The turntable of a welding robot turns on the first axis and carries the shoulder. Datum: first axis and floor; x forward, z up.

- First reducer's case below, at z = 246: pilot 130, eight M8 threads on 145. Its motor above, at z = 286: pilot 110, four M8 on 145.
- Fixed drum below: rim 347 across, at z = 240, with a 340 mm lip seal.
- Second axis along y at x = 185, z = 430. Reducer at y = −45: pilot 151, twelve M8 on 168. Motor at y = 30: pilot 110, four M8 on 145. Peak torque 1,500 N m.
- Two M24 stop pins, seated at y = −38, 112 mm from that axis, at −50° and 218° from forward.
- Overrun block on the base, at radius 184 to 252 and up to z = 249: 20 kN. Its sides taper over the inner 24 mm, with a 40 mm rounding behind. When struck it slides, first against rubber and then at that force.
- Cables rise at x = −142 through a 40 mm hole.
- Cable outlet box on the deck over that hole: four M5, at x = −196, y = ±39 and at x = −118, y = ±26. Cable clips: one M6 on the deck, two beneath it.
- Grease ports: M16 in the rim for the first reducer, M10 on top of the shoulder for the second.
- Spool post: four M8 at x = ±30, y = 128 and 156.
- Weld spatter; 400 a year.

Two drives at right angles, a stop blow and many threads have to meet in one stiff piece. I choose ductile iron, sand cast and parted on the middle plane, y = 0. One core forms the motor's well. The other forms the underside and runs up into the shoulder, which is therefore hollow.

The rim is 356 mm across, so it overhangs the drum by about 4 mm, and its face at z = 241 leaves a 1 mm gap that the lip seal closes. The deck is 22 mm thick, enough for full M8 threads under the spool post.

The shoulder's hub is 200 mm across, so it backs the whole 168 mm screw circle. Reducer and motor seats are bored in line through it.

The stop lug at the front is 22 mm wide and reaches radius 219. It overlaps the block by 35 mm along the radius and 8 mm in height. It first meets the flat of the block's taper, about 19 mm long, but there only rubber resists. By the time the 20 kN act, the block has slid and the lug bears in a narrow line on the 40 mm rounding behind the taper. That is beyond yield and will dent the iron. A common ductile iron yields at 250 MPa, and a dent stops growing at about three times that pressure: it becomes 20,000 / (8 × 750) = 3.3 mm wide and 3.3² / (8 × 40) = 0.03 mm deep. Look at the lug whenever the block has been struck. Seats, the flats for bolted parts and the face on which the lip seal runs are machined; the rest is painted.

The part in CadQuery (millimetres):

```python
"""Turntable."""

import math
import cadquery as cq

J2_X, J2_Z = 185, 430  # shoulder axis, ahead of J1 and above the floor
LEAD = 0.5  # chamfer on spigots and at the mouths of seats
PITCH = {3: 0.5, 4: 0.7, 5: 0.8, 6: 1, 8: 1.25, 10: 1.5, 12: 1.75, 16: 1.5, 20: 1.5, 24: 1.5, 30: 1.5, 42: 1.5}  # from M16 they are fine threads
CLEARANCE = {3: 3.4, 4: 4.5, 5: 5.5, 6: 6.6, 8: 9, 10: 11, 16: 16.5}
DRILL_POINT = 140
MARK_WIDE = 6  # zero marks: a pair of slots across each axis, which a 6 mm blade enters only at zero
SERVO_SQUARE, SERVO_PILOT, SERVO_CIRCLE = 130, 110, 145
CYCLOID_1_PILOT, CYCLOID_1_BACK, CYCLOID_1_CIRCLE, CYCLOID_1_COUNT, CYCLOID_1_MOTOR_GAP = 130, 22, 145, 8, 40
CYCLOID_2_PILOT, CYCLOID_2_CIRCLE, CYCLOID_2_COUNT, CYCLOID_2_MOTOR_GAP = 151, 168, 12, 75
DRUM_R = 178
J1_MARK_AT = (175.5, 150)
LOOP_R = 122
TABLE_CLIP_ANGLES = (228, 214)
TABLE_LOW, TABLE_DECK, TABLE_WEB, TABLE_RIM = 241, 280, 258, 12
J1_CASE_Z = 246
J1_MOTOR_Z = J1_CASE_Z + CYCLOID_1_MOTOR_GAP
J1_BOSS_R, COLLAR_R, COLLAR_WALL, COLLAR_TOP = 86, 106, 11, 335
SHOULDER_R, REDUCER_FACE = 100, -45  # the J2 reducer's case seats at this y
J2_MOTOR_Y = REDUCER_FACE + CYCLOID_2_MOTOR_GAP
SHOULDER_ROWS = [(250, 96, 172, -44, 44, 2.6), (266, 94, 200, -60, 56, 2.8), (284, 93, 226, -60, 54, 3), (305, 94, 246, -50, 40, 3.2),
                 (328, 96, 258, -41, 26, 3.6), (372, 112, 252, -38, 24, 4)]  # z, x from and to, y from and to, fullness
J1_LUG_TIP, J1_LUG_HALF = 219, 11
J2_PIN_STUD = 24
PIN_SEAT = -38
PIN_STUD = 34
PIN_COLLAR = 3
J2_STOP_R, J2_STOP_ANGLES, J2_DOG_ANGLES = 112, (-50, 218), (4, 44)
HARNESS_X, HARNESS_HOLE = -142, 40
LIP_PAD, DECK_PLUG_AT = (-136, -100, 263, 283, 148), (-58, -150)  # x and z from and to, and how far it stands from the middle
OUTLET_X = (-207, -109)
OUTLET_HALF = 50
CLIP_AT = (-18, -146)
POST_HALF = 49
POST_SCREWS = [(x, y) for x in (-30, 30) for y in (128, 156)]


def top(z, x=0, y=0):
    return cq.Plane((x, y, z), (1, 0, 0), (0, 0, 1))


def under(z, x=0, y=0):
    return cq.Plane((x, y, z), (1, 0, 0), (0, 0, -1))


def near(y, x=0, z=0):
    return cq.Plane((x, y, z), (1, 0, 0), (0, -1, 0))


def far(y, x=0, z=0):
    return cq.Plane((x, y, z), (1, 0, 0), (0, 1, 0))


def polar(r, angle, x=0, y=0):
    return x + r * math.cos(math.radians(angle)), y + r * math.sin(math.radians(angle))


def circle_of(d, count, start=0):
    return [polar(d / 2, start + 360 * k / count) for k in range(count)]


def outline(plane, points):
    """A closed wire through (x, y) corners; a third number rounds that corner."""
    wire = cq.Workplane(plane)
    for i, (before, here, after) in enumerate(zip([points[-1], *points], points, [*points[1:], points[0]])):
        p, r = cq.Vector(*here[:2]), here[2] if len(here) > 2 else 0
        a, b = (cq.Vector(*before[:2]) - p).normalized(), (cq.Vector(*after[:2]) - p).normalized()
        half = a.getAngle(b) / 2
        cut = r / math.tan(half) if r else 0
        start = p + a * cut
        wire = wire.lineTo(start.x, start.y) if i else wire.moveTo(start.x, start.y)
        if r:
            middle, end = p + (a + b).normalized() * (r / math.sin(half) - r), p + b * cut
            wire = wire.threePointArc((middle.x, middle.y), (end.x, end.y))
    return wire.close()


def box(plane, x0, x1, y0, y1, r=0):
    return outline(plane, [(x0, y0, r), (x1, y0, r), (x1, y1, r), (x0, y1, r)])


def drafted(profile, up, down, draft=1.5):
    """A cast form that narrows both ways from its parting plane, y = 0."""
    front = profile.extrude(up, taper=draft)
    back = profile.toPending().extrude(down, taper=draft).mirror("XZ")
    return front.union(back)


def turned(profile, plane=top(0)):
    """Revolves (radius, height) corners about the plane's normal."""
    return outline(cq.Plane(plane.origin, plane.xDir, plane.yDir * -1), profile).revolve(360, (0, 0), (0, 1))


def bore(plane, d, deep, lead=LEAD):
    r = d / 2
    return turned([(0, -deep), (r, -deep), *([(r, -lead), (r + lead, 0)] if lead else [(r, 0)]), (0, 0)], plane)


def drill(plane, points, d, deep, size=0, thread=0, recess=None):
    r, wide = d / 2, recess[0] / 2 if recess else 0
    profile = [(0, -deep - r / math.tan(math.radians(DRILL_POINT / 2))), (r, -deep)]
    profile += [(r, -thread), (size / 2, -thread), (size / 2, 0)] if thread else [(r, 0)]
    profile += [(wide, 0), (wide, recess[1]), (0, recess[1])] if wide else [(0, 0)]
    tool = turned(profile).val()
    return cq.Workplane(plane).pushPoints(points).eachpoint(lambda place: tool.moved(place), True)


def tapped(plane, points, size, thread, recess=None):
    """Threads from the plane down; the tap drill goes three pitches deeper. recess: (diameter, height) cleared above the plane."""
    return drill(plane, points, round(size - PITCH[size] + 0.01, 1), thread + 3 * PITCH[size], size, thread, recess)


def passing(plane, points, size, thick, recess=None):
    """Clearance holes for screws whose heads bear on the plane."""
    return drill(plane, points, CLEARANCE[size], thick + 0.5, recess=recess)


def outward(plane, r, angle):
    """The same plane from a point at this radius, with x along the radius."""
    return cq.Plane(cq.Location(plane) * cq.Location((0, 0, 0), (0, 0, 1), angle) * cq.Location((r, 0, 0)))


def notch(plane, long, deep, wide=MARK_WIDE):
    """A slot along the plane's x, which runs out over an edge."""
    return cq.Workplane(plane).workplane(offset=1).center(long / 2, 0).slot2D(long + wide, wide).extrude(-(deep + 1))


def section(z, x0, x1, y0, y1, power, slope):
    """A full oval across Z at z, widest at y = 0, whose halves lean in by the draft. Fullness 2 is an ellipse, 6 nearly square."""
    x, half, edges = (x0 + x1) / 2, (x1 - x0) / 2, []
    for high in (y1, y0):
        lean = slope * abs(high)
        turns = [k * math.pi / 400 for k in range(401)]
        rise = [abs(math.sin(t)) ** (2 / power) if 0 < k < 400 else 0 for k, t in enumerate(turns)]
        fine = [cq.Vector(x + (half - lean * r) * math.copysign(abs(math.cos(t)) ** (2 / power), math.cos(t)), high * r, z) for t, r in zip(turns, rise)]
        run = [0]
        for a, b in zip(fine, fine[1:]):
            run.append(run[-1] + (b - a).Length)
        points = [fine[0]]
        for k in range(1, 12):
            s = run[-1] * k / 12
            i = sum(length <= s for length in run) - 1
            points.append(fine[i] + (fine[i + 1] - fine[i]) * ((s - run[i]) / (run[i + 1] - run[i])))
        points.append(fine[-1])
        ways = [cq.Vector(-lean, way * high, 0).normalized() * (run[-1] / 12) for way in (1, -1)]
        edges.append(cq.Edge.makeSpline(points, tangents=ways, parameters=list(range(13)), scale=False))
    return cq.Wire.assembleEdges(edges)


def even(rows, count=14):
    """Rows at even steps, on curves that pass through the given ones without overshoot."""
    steps = [b[0] - a[0] for a, b in zip(rows, rows[1:])]
    rates = [[(v - u) / h for u, v in zip(a, b)] for a, b, h in zip(rows, rows[1:], steps)]
    slopes = [rates[0], *([2 * p * q / (p + q) if p * q > 0 else 0 for p, q in zip(a, b)] for a, b in zip(rates, rates[1:])), rates[-1]]
    out = []
    for i in range(count):
        s, k = i * sum(steps) / (count - 1), 0
        while k < len(steps) - 1 and s > steps[k]:
            s, k = s - steps[k], k + 1
        t, h = s / steps[k], steps[k]
        out.append([(1 + 2 * t) * (1 - t) ** 2 * a + t * (1 - t) ** 2 * h * p + t * t * (3 - 2 * t) * b + t * t * (t - 1) * h * q
                    for a, b, p, q in zip(rows[k], rows[k + 1], slopes[k], slopes[k + 1])])
    return out


def flowing(rows, draft=1.5):
    """A smooth cast body up through rows (z, x0, x1, y0, y1, fullness), parted on y = 0."""
    return cq.Solid.makeLoft([section(*row, math.tan(math.radians(draft))) for row in even(rows)])


J1_CASE_DEEP = CYCLOID_1_BACK + 4
J1_CASE_SEAT = bore(under(J1_CASE_Z), CYCLOID_1_PILOT, J1_CASE_DEEP, 1)
J1_MOTOR_SEAT = bore(top(J1_MOTOR_Z), SERVO_PILOT, CYCLOID_1_MOTOR_GAP - J1_CASE_DEEP + 1)
J1_CASE_SCREWS = passing(top(J1_MOTOR_Z - 10), circle_of(CYCLOID_1_CIRCLE, CYCLOID_1_COUNT, 180 / CYCLOID_1_COUNT), 8, CYCLOID_1_MOTOR_GAP - 10, (15, 10))
J1_MOTOR_SCREWS = tapped(top(J1_MOTOR_Z), circle_of(SERVO_CIRCLE, 4, 45), 8, 16)
J2_FACE, J2_BACK = near(REDUCER_FACE, J2_X, J2_Z), far(J2_MOTOR_Y, J2_X, J2_Z)
J2_CASE_SEAT = bore(J2_FACE, CYCLOID_2_PILOT, CYCLOID_2_MOTOR_GAP - 20, 1)
J2_MOTOR_SEAT = bore(J2_BACK, SERVO_PILOT, 21)
J2_CASE_SCREWS = tapped(J2_FACE, circle_of(CYCLOID_2_CIRCLE, CYCLOID_2_COUNT, 180 / CYCLOID_2_COUNT), 8, 16)
J2_MOTOR_SCREWS = tapped(J2_BACK, circle_of(SERVO_CIRCLE, 4, 45), 8, 13.5)
J2_BUFFERS = tapped(near(PIN_SEAT, J2_X, J2_Z), [polar(J2_STOP_R, a) for a in J2_STOP_ANGLES], J2_PIN_STUD, PIN_STUD + 2, (J2_PIN_STUD + 2 * PIN_COLLAR + 3, 12))
J2_GREASE = tapped(top(J2_Z + SHOULDER_R - 3, J2_X, 0), [(0, 0)], 10, 18, (16, 4))
J1_GREASE = drill(far(DRUM_R - 2, 0, (TABLE_WEB + TABLE_DECK) / 2), [(0, 0)], 14.5, DRUM_R - CYCLOID_1_PILOT / 2, 16, 12, (24, 4))
OUTLET_POINTS = [(x, way * y) for x, y in ((OUTLET_X[0] + 11, OUTLET_HALF - 11), (OUTLET_X[1] - 9, 26)) for way in (-1, 1)]
TABLE_OUTLET = tapped(top(TABLE_DECK), OUTLET_POINTS, 5, 10)
TABLE_POST = tapped(top(TABLE_DECK), POST_SCREWS, 8, TABLE_DECK - TABLE_WEB)
TABLE_CLIP = tapped(top(TABLE_DECK), [CLIP_AT], 6, 12, (36, 6))
TABLE_HARNESS = [bore(plane, HARNESS_HOLE, TABLE_DECK - TABLE_WEB - 1, 2) for plane in (under(TABLE_WEB + 1, HARNESS_X), top(TABLE_DECK, HARNESS_X))]  # one hole, chamfered at both ends
HARNESS_FACE = bore(under(TABLE_WEB - 6, HARNESS_X), HARNESS_HOLE + 5, 7, 0)
TABLE_LOOP = tapped(under(TABLE_WEB + 2), [polar(LOOP_R, -a) for a in TABLE_CLIP_ANGLES], 6, 12, (36, 3))
TABLE_SPARE = tapped(top(TABLE_DECK), [DECK_PLUG_AT], 10, 10, (40, 6))  # for the user's hose clip
J2_MARK_ANGLE = sum(J2_DOG_ANGLES) / 2
TABLE_MARKS = [notch(outward(under(TABLE_LOW), J1_MARK_AT[0], -J1_MARK_AT[1]), 7, 20), notch(outward(J2_FACE, SHOULDER_R - 4, 90 + J2_MARK_ANGLE), 10, 4)]  # J1, J2
OUTLET_FLAT = box(top(TABLE_DECK), OUTLET_X[0] - 12, OUTLET_X[1] + 2, -OUTLET_HALF - 9, OUTLET_HALF + 9, 11)
POST_FLAT = box(top(TABLE_DECK), -POST_HALF - 2, POST_HALF + 2, 112, DRUM_R + 14, 11)
J2_LUG = outline("XZ", [(234, 296), (283, 307, 8), (301, 321, 6), (275, 367, 6), (234, 367)])


def turntable_skin():
    """The casting's outside, parted on y = 0."""
    lip = DRUM_R
    j1_lug = outline("XZ", [(165, TABLE_LOW + 3), (DRUM_R + 3, TABLE_LOW - 2), (J1_LUG_TIP, TABLE_LOW - 2, 2), (J1_LUG_TIP, 262), (244, 300), (165, 300)])
    stop_lug = box(outward(near(0, J2_X, J2_Z), 0, J2_STOP_ANGLES[1]), 60, J2_STOP_R + 20, -21, 21, 19)
    return (
        turned([(0, TABLE_LOW), (lip, TABLE_LOW), (lip, TABLE_DECK + 1.6, 3), (COLLAR_R, TABLE_DECK + 6, 4), (COLLAR_R - 3, COLLAR_TOP, 4), (0, COLLAR_TOP)])
        .union(drafted(box("XZ", OUTLET_X[0] - 1, -150, TABLE_WEB + 6, TABLE_DECK + 3, 3), OUTLET_HALF + 2, OUTLET_HALF + 2))
        .union(drafted(j1_lug, J1_LUG_HALF, J1_LUG_HALF))
        .union(flowing(SHOULDER_ROWS))
        .union(drafted(cq.Workplane("XZ").center(J2_X, J2_Z).circle(SHOULDER_R), -REDUCER_FACE, J2_MOTOR_Y))
        .union(drafted(J2_LUG, 3 - PIN_SEAT, 16))
        .union(drafted(stop_lug, 3 - PIN_SEAT, 16))
        .union(drafted(box("XZ", *LIP_PAD[:4]), LIP_PAD[4], 6))
    )


def turntable_rooms():
    """The motor's well, and the underside with the hollow of the shoulder."""
    floor, inner = J1_MOTOR_Z - 6, COLLAR_R - COLLAR_WALL - 3
    half = SERVO_SQUARE / 2 + 1
    well = turned([(0, floor), (inner, floor, 3), (inner + 1, COLLAR_TOP + 1), (0, COLLAR_TOP + 1)])
    well = well.cut(box(top(floor), -half, half, -half, half, 12).extrude(6))
    below = turned([(0, TABLE_LOW - 8), (DRUM_R - TABLE_RIM, TABLE_LOW - 8), (DRUM_R - TABLE_RIM - 1, TABLE_WEB, 5), (J1_BOSS_R + 1, TABLE_WEB, 5), (J1_BOSS_R, J1_CASE_Z), (0, J1_CASE_Z)])
    hollow = [(252, 108, 158, -38, 35), (288, 110, 206, -38, 31), (318, 112, 224, -26, 12), (336, 122, 222, -21, 8)]
    below = below.union(cq.Solid.makeLoft([box(top(z), x0, x1, y0, y1, 12).val() for z, x0, x1, y0, y1 in hollow], True))
    return well, below


table = turntable_skin()
for room in turntable_rooms():
    table = table.cut(room)
table = table.cut(cq.Workplane(top(TABLE_LOW)).circle(1.5 * DRUM_R).extrude(-2))
for flat in (OUTLET_FLAT, POST_FLAT):
    table = table.cut(flat.extrude(12))
for seat in (J1_CASE_SEAT, J1_MOTOR_SEAT, J2_CASE_SEAT, J2_MOTOR_SEAT, HARNESS_FACE, *TABLE_HARNESS):
    table = table.cut(seat)
for holes in (J1_CASE_SCREWS, J1_MOTOR_SCREWS, J2_CASE_SCREWS, J2_MOTOR_SCREWS, J2_BUFFERS, J1_GREASE, J2_GREASE, TABLE_OUTLET, TABLE_POST, TABLE_CLIP, TABLE_LOOP, TABLE_SPARE):
    table = table.cut(holes)
for mark in TABLE_MARKS:
    table = table.cut(mark)

result = table
```
